This is the body of a 24 g indoor quadcopter, 60,000 a year; it carries everything, shrouds four 30.8 mm propellers and should survive a 2 m fall (0.47 J), within 95 mm square. From the craft's centre at floor level, with y toward the tail: motors of 6 mm diameter, 15 mm long plus a 0.6 mm end cap, stand at (±23, ±23) with front faces 17.2 mm up and leads leaving below, and blades sweep from 18 to 23 mm up. A circuit board sits in four grommets (2.3 mm bore, 4.3 mm outside, clamped from 18.0 to 21.4 mm up) at (0, ±18.03) and (±18.03, 0), and a camera plate with 0.3 mm deep seats rests at 21.4 mm on all but the rear point, all held by 1.2 mm screws. An 11 x 6.5 x 46 mm battery slides in from the tail until its nose is at y = -17.7, under a socket that reaches down to 14.3 mm, and its two 1.2 mm wires, 2.4 mm apart, need their pull taken at the tail.

One PP moulding does all of this: it is light, and it bends in a fall. Walls are about 0.7 mm. Each duct has a 15.95 mm throat radius, nearly 0.6 mm outside the blade tips, and a bell mouth whose lip stands above the blades.

Three struts carry each motor's collar. Four crush ribs, 5.9 mm across, grip the 6 mm can, and two legs join beneath it as the foot, with windows for the lead.

The battery bay must close round the cell, yet the mould should open in one line. So the strap below (y 2 to 8) lies between the bridges above (-2 to 1.2 and 8.8 to 10.6), and no slide is needed. The strap's floor springs, and its ramped rib presses the cell upward. Two lugs stop the cell's nose.

Posts of 2.4 mm with 1.0 mm pilots take the grommets and screws. A fork at the tail has 1.0 mm slots that pinch the 1.2 mm wires.

The part in build123d (millimetres):

```python
"""Frame."""

import functools
import math
from build123d import *

MOTOR_PITCH = 46
ROTOR = MOTOR_PITCH / 2
ROTORS = {
    "front left": (1, -1, -1, 57),
    "front right": (-1, -1, 1, 61),
    "rear right": (-1, 1, -1, 58),
    "rear left": (1, 1, 1, 16),
}
ROTOR_XY = [(sx * ROTOR, sy * ROTOR) for sx, sy, _, _ in ROTORS.values()]
DRAFT = 0.6
SLOPE = math.tan(math.radians(DRAFT))
RING_SLOPE = 2 * SLOPE  # more draft on the large curved walls
SHUT_OFF = 3  # the lean of an edge along which the mould's halves shut on each other
SHUT_SLOPE = math.tan(math.radians(SHUT_OFF))
WALL = 0.7
DUCT_R, DUCT_Z = 15.95, 14.8  # throat, lower rim
THROAT_Z, FLARE_Z = 17.3, 19.4  # the throat ends, the bell mouth begins
LIP_R, LIP_Z, DUCT_TOP = 18.3, 22.7, 23.05
GUSSET_R = 18.6  # ribs rise to the lip inside this circle
EJECTORS, EJECTOR_R, EJECTOR_D, MARK_DEPTH = 4, 17.3, 1.7, 0.1  # shallow round marks in each bell mouth, on the diagonals
STRUTS, STRUT_ANGLE, STRUT_Z = 3, -4.5, 16.4
STRUT_WIDTH, STRUT_RISE, STRUT_EDGE, STRUT_ROOT = 1.9, 1.3, 0.3, 3.2
STRUT_LOW = STRUT_Z - STRUT_RISE / 2
HOLDER_D, HOLDER_TOP, COLLAR_Z = 7.3, 17.2, 11
HOLDER_BORE = 5.9
CRUSH_WIDTH, CRUSH_LEAD, CRUSH_ANGLE = 0.6, 0.7, 36  # four crush ribs with a lead-in, which hold the 6 mm can with 12 N
CRUSH_Z, CRUSH_LAND = 7, 2.5  # they begin in the windows, are straight so far up into the collar
STIRRUP_FLOOR, STIRRUP_ROUND, STIRRUP_ANGLE = 0.8, 1.7, 45
STIRRUP_WIDTH = 3.6  # at the foot; the legs widen toward the collar by the shut-off's lean
SEAT_D, SEAT_Z = 4.8, 1.6  # ledge under the motor
WEB_APEX, WEB_R, WEB_TOP, WEB_Z, WEB_SPAN, WEB_BLEND = 29.4, 13.6, 18.9, 15.5, 21, 1.2
RIB_TOP, RIB_Z, BAR_Z = 17.5, 15.5, 14.85  # the cross bars under the posts are deeper than the braces
HOLE_PITCH = 25.5  # the usual square of 65 mm flight boards
POST = HOLE_PITCH / math.sqrt(2)
POST_D, PILOT_D, PAD_D, PAD_Z, POST_SPIGOT = 2.4, 1.0, 4.0, 18, 0.3
BAY_WIDTH, BAY_HEIGHT, BAY_Z = 11, 6.5, 6.8  # 1S stick cell, 11 x 6.5, 1 mm under the USB socket
BAY_ROOF, BAY_PINCH = BAY_Z + BAY_HEIGHT, 0.04  # the strap's legs centre the cell, and give way to a wide one
STRAP_GAP = 0.4
STRAP_Z = BAY_Z - STRAP_GAP
GRIP_WIDTH, GRIP_PRESS, GRIP_RAMPS = 1.2, 0.35, (0.9, 2.6)  # the strap's floor is a spring: its ramped rib is drawn as moulded, and presses the cell against the bridges with 6 N
PACK_STOP_X, PACK_STOP_Z, PACK_STOP_CHEEK = 2.8, 10.8, 4.5  # two lugs under the front cross bar stop the cell where the craft balances to within 1.5
FORK_Y, FORK_T, FORK_WIDTH, FORK_Z = 23.2, 0.9, 5.6, 14.4  # a fork behind the rear post takes the pull on the battery lead
FORK_SLOT, FORK_FLOOR = 1.0, 15.5  # its slots pinch the 1.2 wires
RAIL_Y, RAIL_Z = (-5.6, 11), 12.8
STRAP_Y = (2, 8)
STRAP_LEAN = SHUT_SLOPE * (RAIL_Z - STRAP_Z + 1)  # each edge of the strap leans out so far on its way up to the rail
BRIDGES_Y = ((-2, 1.2), (8.8, 10.6))
PLATE_Z = 21.4
POWER_PITCH = 2.4
UP = (Align.CENTER, Align.CENTER, Align.MIN)


def drafted(x0, x1, y0, y1, z0, z1):
    """A block with these sizes at z0 that widens up to z1 by the draft."""
    grow = 2 * SLOPE * (z1 - z0)
    with BuildPart() as block:
        with BuildSketch(Plane.XY.offset(z1)):
            with Locations(((x0 + x1) / 2, (y0 + y1) / 2)):
                Rectangle(abs(x1 - x0) + grow, abs(y1 - y0) + grow)
        extrude(amount=z0 - z1, taper=DRAFT)
    return block.part


def turned(points):
    """A body of revolution about z from its (radius, height) corners."""
    with BuildPart() as body:
        with BuildSketch(Plane.XZ):
            Polygon(*points, align=None)
        revolve(axis=Axis.Z)
    return body.part


def camber_point(tail, nose, camber, share=0.5, above=0.0):
    """The point that far above the mean line, at a share of the chord from the tail."""
    tail, chord = Vector(*tail), Vector(*nose) - Vector(*tail)
    return tail + chord * share + Vector(-chord.Y, chord.X).normalized() * (4 * camber * share * (1 - share) + above)


def aerofoil(plane, tail, nose, edge, thickness, camber, shoulders=()):
    """A section with a small upright land at each edge, for the mould's parting. shoulders: (share of the chord, of the thickness)."""
    stations = sorted([(0.5, 1), *shoulders])
    back, belly = ([camber_point(tail, nose, camber, share, side * full * thickness / 2) for share, full in stations] for side in (1, -1))
    tail, nose, land = Vector(*tail), Vector(*nose), Vector(0, edge / 2)
    with BuildSketch(plane) as section:
        with BuildLine():
            Spline(tail + land, *back, nose + land)
            Line(nose + land, nose - land)
            Spline(nose - land, *belly[::-1], tail - land)
            Line(tail - land, tail + land)
        make_face()
    return section.sketch


def duct_wall():
    """The ring with its bell mouth."""
    inner, outer = DUCT_R + 0.03, DUCT_R + WALL - 0.05 + RING_SLOPE * (FLARE_Z - DUCT_Z)
    with BuildPart() as ring:
        with BuildSketch(Plane.XZ):
            with BuildLine():
                Polyline((outer, FLARE_Z), (DUCT_R + WALL - 0.05, DUCT_Z), (DUCT_R, DUCT_Z), (DUCT_R, THROAT_Z), (inner, FLARE_Z))
                bell = TangentArc((inner, FLARE_Z), (LIP_R - 0.6, DUCT_TOP - 0.1), tangent=(SLOPE, 1))
                ThreePointArc(bell @ 1, (LIP_R - 0.25, DUCT_TOP), (LIP_R, LIP_Z))
                TangentArc((outer, FLARE_Z), (LIP_R, LIP_Z), tangent=(RING_SLOPE, 1))
            make_face()
        revolve(axis=Axis.Z)
    return ring.part


def holder_windows():
    """The two windows between a holder's legs, from under the foot up to the collar."""
    foot, head = (STIRRUP_WIDTH / 2 + SHUT_SLOPE * z for z in (-1, COLLAR_Z))
    with BuildPart() as windows:
        with BuildSketch(Plane.XZ.rotated((0, 0, STIRRUP_ANGLE))):
            Polygon((foot, -1), (HOLDER_D, -1), (HOLDER_D, COLLAR_Z), (head, COLLAR_Z), align=None)
            mirror(about=Plane.YZ)
        extrude(amount=HOLDER_D, both=True)
    return windows.part


def motor_holder():
    """A collar with two legs that join under the motor as its foot."""
    top = HOLDER_D / 2
    foot = top - SLOPE * STRUT_LOW
    with BuildPart() as holder:
        with BuildSketch(Plane.XZ) as outline:
            Polygon((0, 0), (foot, 0), (top, STRUT_LOW), (top - 0.05, HOLDER_TOP), (0, HOLDER_TOP), align=None)
            fillet(outline.vertices().group_by(Axis.Y)[0].sort_by(Axis.X)[-1], STIRRUP_ROUND)
        revolve(axis=Axis.Z)
        add(holder_windows(), mode=Mode.SUBTRACT)
    return holder.part


def motor_room():
    """The drafted bore. Its crush ribs run from the windows up to the mouth, so the core pin draws without an undercut."""
    low = HOLDER_BORE / 2
    high = low + SLOPE * (HOLDER_TOP - SEAT_Z)
    land, lead = COLLAR_Z + CRUSH_LAND, HOLDER_TOP - CRUSH_LEAD
    with BuildPart() as rib:
        with BuildSketch(Plane.YZ):
            with Locations((0, CRUSH_Z)):
                Trapezoid(CRUSH_WIDTH, HOLDER_TOP - CRUSH_Z, 90 - DRAFT, align=(Align.CENTER, Align.MIN))
        extrude(amount=HOLDER_D / 2)
        with BuildSketch(Plane.XZ):
            Polygon((low, CRUSH_Z), (high + 0.1, CRUSH_Z), (high + 0.1, HOLDER_TOP), (high, HOLDER_TOP - 0.1), (low + SLOPE * (lead - land), lead), (low, land), align=None)
        extrude(amount=CRUSH_WIDTH, both=True, mode=Mode.INTERSECT)
    with BuildPart() as room:
        add(turned([(0, STIRRUP_FLOOR), (SEAT_D / 2 - 0.1, STIRRUP_FLOOR), (SEAT_D / 2, SEAT_Z), (low, SEAT_Z), (high, HOLDER_TOP), (0, HOLDER_TOP)]))
        for side in (1, -1):
            with PolarLocations(0, 2, STIRRUP_ANGLE + side * CRUSH_ANGLE):
                add(rib.part, mode=Mode.SUBTRACT)
    return room.part


def ejector_marks():
    """What the ejectors' tips take out of the bell mouth."""
    with BuildPart() as marks:
        with Locations((0, 0, FLARE_Z + 1)), PolarLocations(EJECTOR_R, EJECTORS, 180 / EJECTORS):
            Cylinder(EJECTOR_D / 2, DUCT_TOP - FLARE_Z, align=UP)
        add(Pos(0, 0, -MARK_DEPTH) * duct_wall(), mode=Mode.SUBTRACT)
    return marks.part


def rotor_cell():
    """The rear left duct with its slanted struts and motor holder, about its own axis."""
    section = aerofoil(Plane.YZ.offset(STRUT_ROOT), (-STRUT_WIDTH / 2, STRUT_LOW),
                       (STRUT_WIDTH / 2, STRUT_LOW + STRUT_RISE), STRUT_EDGE, WALL, 0)
    with BuildPart() as strut:
        extrude(section, amount=DUCT_R + WALL / 2 - STRUT_ROOT, dir=(1, 0, 0))
    with BuildPart() as cell:
        add(duct_wall())
        add(ejector_marks(), mode=Mode.SUBTRACT)
        add(motor_holder())
        with PolarLocations(0, STRUTS, STRUT_ANGLE):
            add(strut.part)
        add(motor_room(), mode=Mode.SUBTRACT)
    return cell.part


def quartered(part):
    """The part and its mirror images in the other three quarters."""
    with BuildPart() as whole:
        add(part)
        mirror(about=Plane.YZ)
        mirror(about=Plane.XZ)
    return whole.part


def rib_heights(top, blend=0.0):
    """How high ribs stand: to top between the ducts, and up to the lip beside them."""
    with BuildPart() as cone:
        with BuildSketch(Plane.XZ) as outline:
            Polygon((0, top - 1), (GUSSET_R + 3, top - 1), (GUSSET_R + 3, top), (GUSSET_R, top), (LIP_R, LIP_Z), (0, LIP_Z), align=None)
            if blend:
                fillet(outline.vertices().sort_by_distance((GUSSET_R, top, 0))[0], blend)
        revolve(axis=Axis.Z)
    with BuildPart() as heights:
        Box(3 * MOTOR_PITCH, 3 * MOTOR_PITCH, top, align=UP)
        with Locations(*ROTOR_XY):
            add(cone.part)
    return heights.part


def outer_web():
    """The curved tie between the rear ducts."""
    inner, outer, grow = WEB_R + 0.05, WEB_R + WALL - 0.05, RING_SLOPE * (LIP_Z - DUCT_Z)
    ring = turned([(inner, DUCT_Z), (outer, DUCT_Z), (outer + grow, LIP_Z), (inner - grow, LIP_Z)])
    with BuildPart() as web:
        with BuildSketch(Plane.XZ.offset(-ROTOR)):
            with BuildLine():
                ThreePointArc((-WEB_SPAN / 2, DUCT_Z), (0, WEB_Z), (WEB_SPAN / 2, DUCT_Z))
                Polyline((WEB_SPAN / 2, DUCT_Z), (WEB_SPAN / 2, LIP_Z), (-WEB_SPAN / 2, LIP_Z), (-WEB_SPAN / 2, DUCT_Z))
            make_face()
        extrude(amount=-(WEB_APEX + WEB_R - ROTOR))
        add(Pos(0, WEB_APEX + WEB_R) * ring, mode=Mode.INTERSECT)
        add(rib_heights(WEB_TOP, WEB_BLEND), mode=Mode.INTERSECT)
    return web.part


def trough(wall, y0, y1):
    """The inside of the battery bay, or with a wall its outside."""
    with BuildPart() as block:
        add(drafted(-BAY_WIDTH / 2 + BAY_PINCH - wall, BAY_WIDTH / 2 - BAY_PINCH + wall, y0 - wall, y1, STRAP_Z - wall, RIB_TOP))
        fillet(block.edges().group_by(Axis.Z)[0].filter_by(Axis.Y), 0.4 + wall)
    return block.part


def battery_bay():
    """Two rails with a bar in front, two bridges over the cell and a sprung strap under it."""
    back, front = STRAP_Y[1], STRAP_Y[0]
    with BuildPart() as bay:
        add(trough(WALL, *RAIL_Y))
        add(trough(0, RAIL_Y[0], RAIL_Y[1] + 1), mode=Mode.SUBTRACT)
        with BuildSketch(Plane.YZ):
            Polygon((RAIL_Y[0] - 1, RIB_TOP), (RAIL_Y[0] - 1, BAR_Z), (RAIL_Y[0] + 0.2, BAR_Z), (BRIDGES_Y[0][0], RAIL_Z), (front - STRAP_LEAN, RAIL_Z), (front, STRAP_Z - 1),
                    (back, STRAP_Z - 1), (back + STRAP_LEAN, RAIL_Z), (RAIL_Y[1] + 1, RAIL_Z), (RAIL_Y[1] + 1, RIB_TOP), align=None)
        extrude(amount=BAY_WIDTH, both=True, mode=Mode.INTERSECT)
        for y0, y1 in BRIDGES_Y:
            with Locations((0, (y0 + y1) / 2, BAY_ROOF)):
                Box(BAY_WIDTH + WALL, y1 - y0, WALL, align=UP)
        with BuildSketch(Plane.YZ):
            Polygon((front + 0.2, STRAP_Z), (back - 0.2, STRAP_Z), (back - 0.2 - GRIP_RAMPS[1], BAY_Z + GRIP_PRESS), (front + 0.2 + GRIP_RAMPS[0], BAY_Z + GRIP_PRESS), align=None)
        extrude(amount=GRIP_WIDTH / 2, both=True)
    return bay.part


def stop_cheek():
    """The front left duct's wall runs on down as a gusset for the cell's stop."""
    lean, rear = SLOPE * (DUCT_Z - PACK_STOP_Z), WALL / 2 - POST
    with BuildPart() as cheek:
        with BuildSketch(Plane.YZ):
            Polygon((rear, PACK_STOP_Z), (rear + lean, DUCT_Z), (rear - PACK_STOP_CHEEK, DUCT_Z), (rear - WALL - 0.2, PACK_STOP_Z), align=None)
        extrude(amount=ROTOR, dir=(1, 0, 0))
        with Locations((ROTOR, -ROTOR)):
            add(turned([(DUCT_R + lean, PACK_STOP_Z), (DUCT_R + WALL - 0.05 - lean, PACK_STOP_Z), (DUCT_R + WALL - 0.05, DUCT_Z), (DUCT_R, DUCT_Z)]), mode=Mode.INTERSECT)
    return cheek.part


def fork_slots(length):
    """The two slots for the battery lead, with flared mouths."""
    half, mouth = FORK_SLOT / 2, RIB_TOP - 0.3
    with BuildPart() as slots:
        with BuildSketch(Plane.XZ.offset(-FORK_Y)), GridLocations(POWER_PITCH, 0, 2, 1):
            Polygon((-half, FORK_FLOOR), (half, FORK_FLOOR), (half, mouth), (half + 0.2, RIB_TOP), (-half - 0.2, RIB_TOP), (-half, mouth), align=None)
        extrude(amount=length / 2, both=True)
    return slots.part


def cradle_ribs():
    """Cross bars between the ducts, the ties and braces from the battery bay to them, the cell's stops and the lead's fork."""
    rail = BAY_WIDTH / 2 + WALL / 2
    with BuildPart() as ribs:
        with PolarLocations(0, 4):
            add(drafted(-7.4, 7.4, POST - WALL / 2, POST + WALL / 2, BAR_Z, LIP_Z))
        add(drafted(-WALL / 2, WALL / 2, POST, FORK_Y, BAR_Z, LIP_Z))
        add(drafted(-FORK_WIDTH / 2, FORK_WIDTH / 2, FORK_Y - FORK_T / 2, FORK_Y + FORK_T / 2, FORK_Z, LIP_Z))
        for side in (1, -1):
            add(drafted(side * PACK_STOP_X, side * 7.4, -POST - WALL / 2, -POST + WALL / 2, PACK_STOP_Z, LIP_Z))
            add(drafted(side * (rail - WALL / 2 + 0.2), side * (rail + WALL / 2 + 0.2), RAIL_Y[1] - 0.4, POST, BAR_Z + 0.1, LIP_Z))
            for end in (1, -1):
                with Locations(Pos(side * (rail + 0.1), end * (rail + 0.1)) * Rot(0, 0, math.degrees(math.atan2(end, side)))):
                    add(drafted(0, 8, -WALL / 2, WALL / 2, RIB_Z, LIP_Z))
        add(rib_heights(RIB_TOP), mode=Mode.INTERSECT)
        add(fork_slots(2 * FORK_T), mode=Mode.SUBTRACT)
        add(battery_bay())
    return ribs.part


def inside_ducts(floor):
    """All that lies in a duct above that height, out to the middle of its wall."""
    middle = DUCT_R + WALL / 2
    return turned([(0, floor), (middle, floor), (middle, FLARE_Z + 1), (middle + 0.55, FLARE_Z + 2.2), (LIP_R - 0.35, LIP_Z - 0.05),
                   (LIP_R - 0.35, DUCT_TOP + 1), (0, DUCT_TOP + 1)])


def post(top):
    """A pad for the grommet, and a post with a tapered pilot for the screw."""
    r, foot = POST_D / 2, BAR_Z - 0.1
    return turned([(PILOT_D / 2 - SLOPE * (top - foot), foot), (r, foot), (r, PAD_Z - 1.0), (PAD_D / 2, PAD_Z - WALL), (PAD_D / 2, PAD_Z), (r, PAD_Z),
                   (r - SLOPE * (top - PAD_Z), top - 0.3), (r - 0.2, top), (PILOT_D / 2 + 0.15, top), (PILOT_D / 2, top - 0.3)])


POSTS = [(0, -POST, PLATE_Z + POST_SPIGOT), (POST, 0, PLATE_Z + POST_SPIGOT), (-POST, 0, PLATE_Z + POST_SPIGOT), (0, POST, PLATE_Z)]


@functools.cache
def make_frame():
    with BuildPart() as frame:
        add(cradle_ribs())
        with PolarLocations(0, 4):
            add(outer_web())
        with Locations(*ROTOR_XY):
            add(inside_ducts(0), mode=Mode.SUBTRACT)
        add(quartered(Pos(ROTOR, ROTOR) * rotor_cell()))
        add([stop_cheek(), stop_cheek().mirror(Plane.YZ)])
        for x, y, top in POSTS:
            with Locations((x, y)):
                Cylinder(PILOT_D / 2 + 0.2, top, align=UP, mode=Mode.SUBTRACT)
                add(post(top))
    return frame.part


result = make_frame()
```
